Wanted: a guard for the end of a quadcopter arm that also serves as its landing foot. It must go on by hand, before the motor, and stay on in flight.

Datum: motor axis, x outward along the arm, z up from the arm's underside, mm.

- The arm is 6 thick. Its end has corners at (6.2, 10.9), (10.5, 8), (17.2, 8), (19.1, 5.9) and (6.5, -10.9), and narrows again inward of x = 6.
- From x = 9.5 outward only a tongue remains, 3.2 thick at mid-height.
- A motor base of up to 34 diameter lies on the arm's top face, so nothing may rise above z = 6.
- Motor screw heads, 5.7 across, sit under the arm at (5.66, ±5.66). They must bear on the arm itself.
- The arm has a 6 mm hole on the motor axis, as relief for the motor's shaft. It must stay open below.
- The ground is at z = -7.
- The craft weighs 0.9 kg and lands on gravel, sometimes on one foot.
- 3,000 a year.

The guard has to stretch over the arm's end and then take stones and knocks, which suits TPU. At 3,000 a year it is injection moulded, with 1° of draft outside.

It works as a boot. A pocket 3.4 mm high slides over the tongue, and the side walls snap behind the corners near x = 6. Play is 0.1 mm. The hood above the tongue is 1.2 mm thick and ends at z = 5.9, so the motor base still lies flat on the arm.

The floor is 1.2 mm thick, with 6 mm openings round the screw heads. The screws therefore clamp the arm and no soft plastic, while the two heads standing in the floor key the guard against sliding off.

The foot runs from the floor down to the ground and tapers toward its sole, so it leaves the mould freely. The pocket is closed above and below, and needs a side core that draws out inboard. A panel 0.4 mm deep, which thins most of the hood to 0.8 mm, and a groove along the long face complete the form.

The part in CadQuery (millimetres):

```python
"""Tip guard B: guard A, mirrored in y. Here z = 0 is the ground, and the arm's underside is at z = 7."""

import math
import cadquery as cq

PLATE_T = 2.5
ARM_T = 6
Z_BELLY = 4.5  # underside of the frame's bottom plate, on which the arm lies
Z_ARM = Z_BELLY + PLATE_T
Z_MIDDLE = Z_ARM + ARM_T
EDGE_BREAK = 0.3
DRAFT = 1
MOTOR_PCD = 16
HEAD_ROOM = 6  # round the head of an M3 motor screw
NECK_X, NECK_HALF = -15.5, 4.7
MOTOR_PAD = [(NECK_X, -NECK_HALF, 10), (-5.5, -11.6, 2), (-1.8, -8.2, 2), (1.2, -8.2, 2), (6.2, -10.9, 1.6), (10.5, -8, 2),
             (17.2, -8, 1.6), (19.1, -5.9, 1), (6.5, 10.9, 1.6), (1.2, 8.2, 2), (-1.8, 8.2, 2), (-5.5, 11.6, 2), (NECK_X, NECK_HALF, 10)]
TONGUE_X, TONGUE_T = 9.5, 3.2  # the tip is stepped down on both faces, and plugs into its guard
GUARD_EDGE = [(2.6, -10.4, 0.6), (6.2, -12.5, 1.5), (10.6, -9.9, 1.5), (16.1, -12, 2), (20.2, -8.2, 1), (21.1, -5.9, 0.8), (7, 12.6, 0.8), (1.1, 9.9, 0.6),
              (1.1, -7.2, 0.6), (2.4, -8.2, 0.6)]
GUARD_FLOOR, GUARD_PLAY, GUARD_RELIEF = 1.2, 0.1, 7
HOOD_X = TONGUE_X + GUARD_PLAY
Z_HOOD = Z_MIDDLE - GUARD_PLAY  # hood and rim are let down to the pad's face, so that a motor's base of any size lies flat on the arm
GUARD_PANEL, GUARD_PANEL_DEPTH = [(10.8, -8.1), (15.8, -10.1), (19.1, -6.4), (10.8, 4.7)], 0.4
GUARD_GROOVE_W, GUARD_GROOVE_DEPTH = 1.2, 0.3
FOOT_TOP = [(11.6, -10.1), (15.7, -11.5), (19.9, -8.1), (20.6, -6), (11, 6.5), (9, -2)]
FOOT_SOLE = [(14.6, -10.4), (15.8, -10.9), (17.6, -9.5), (17.8, -8.8), (11.2, -1), (10, -3)]


def rounded_corner(before, corner, after):
    """Where a corner's arc begins, its middle and where it ends; a sharp corner is one point."""
    at, radius = cq.Vector(*corner[:2]), sum(corner[2:])
    if not radius:
        return [at]
    back, on = [(cq.Vector(*p[:2]) - at).normalized() for p in (before, after)]
    half = back.getAngle(on) / 2
    reach = radius / math.tan(half)
    return [at + back * reach, at + (back + on).normalized() * (radius / math.sin(half) - radius), at + on * reach]


def outline(corners, z):
    """A closed outline through corners (x, y) or (x, y, radius)."""
    bends = [rounded_corner(corners[k - 2], corners[k - 1], corners[k]) for k in range(len(corners))]
    start = bends[-1][-1]
    path = cq.Workplane("XY", origin=(0, 0, z)).moveTo(start.x, start.y)
    for bend in bends:
        path = path.lineTo(bend[0].x, bend[0].y)
        if len(bend) > 1:
            path = path.threePointArc(bend[1], bend[2])
    return path.close()


def pad_room(z, height):
    """What a guard leaves free for the motor pad."""
    return outline([(NECK_X, 0), *MOTOR_PAD[1:-1]], z).offset2D(GUARD_PLAY).extrude(height)


def hood_side():
    """All that lies beyond the hood's edge."""
    return cq.Workplane("XY", origin=(HOOD_X, 0, 0)).box(50, 50, 50, centered=(False, True, True))


def tongue_room():
    """The pocket under a guard's hood."""
    z = Z_ARM + (ARM_T - TONGUE_T) / 2 - GUARD_PLAY
    return pad_room(z, TONGUE_T + 2 * GUARD_PLAY).intersect(hood_side())


def make_tip_guard_a():
    """A boot that slides onto the arm's tongue and snaps round the pad's outer lobes. Its foot is the landing gear.
    The heads of two motor screws stand in its floor and key it on; no screw clamps it."""
    sole = Z_ARM - GUARD_FLOOR
    seat = pad_room(Z_ARM, ARM_T).cut(hood_side())
    (ax, ay, _), (bx, by, _) = GUARD_EDGE[5:7]
    face = cq.Plane(origin=(ax, ay, Z_ARM + ARM_T / 2), xDir=(bx - ax, by - ay, 0), normal=(0, 0, 1))

    body = outline(GUARD_EDGE, sole).extrude(Z_HOOD - sole, taper=DRAFT)
    body = body.faces(">Z").edges().chamfer(EDGE_BREAK)
    foot = (
        cq.Workplane("XY")
        .polyline(FOOT_SOLE).close()
        .workplane(offset=sole)
        .polyline(FOOT_TOP).close()
        .loft(ruled=True)
    )
    panel = (
        cq.Workplane("XY", origin=(0, 0, Z_HOOD))
        .polyline(GUARD_PANEL).close()
        .extrude(-GUARD_PANEL_DEPTH, taper=60)
    )
    # groove along the long face
    groove = cq.Workplane(face).box(2 * GUARD_EDGE[5][0] + 10, 2 * GUARD_GROOVE_DEPTH, GUARD_GROOVE_W)
    floor_holes = (
        cq.Workplane("XY", origin=(0, 0, sole))
        .circle(GUARD_RELIEF / 2)
        .polarArray(MOTOR_PCD / 2, 45, 360, 4)
        .circle(HEAD_ROOM / 2)
        .extrude(GUARD_FLOOR)
    )
    return body.union(foot).cut(panel).cut(seat).cut(tongue_room()).cut(groove).cut(floor_holes)


result = make_tip_guard_a().mirror("XZ")
```
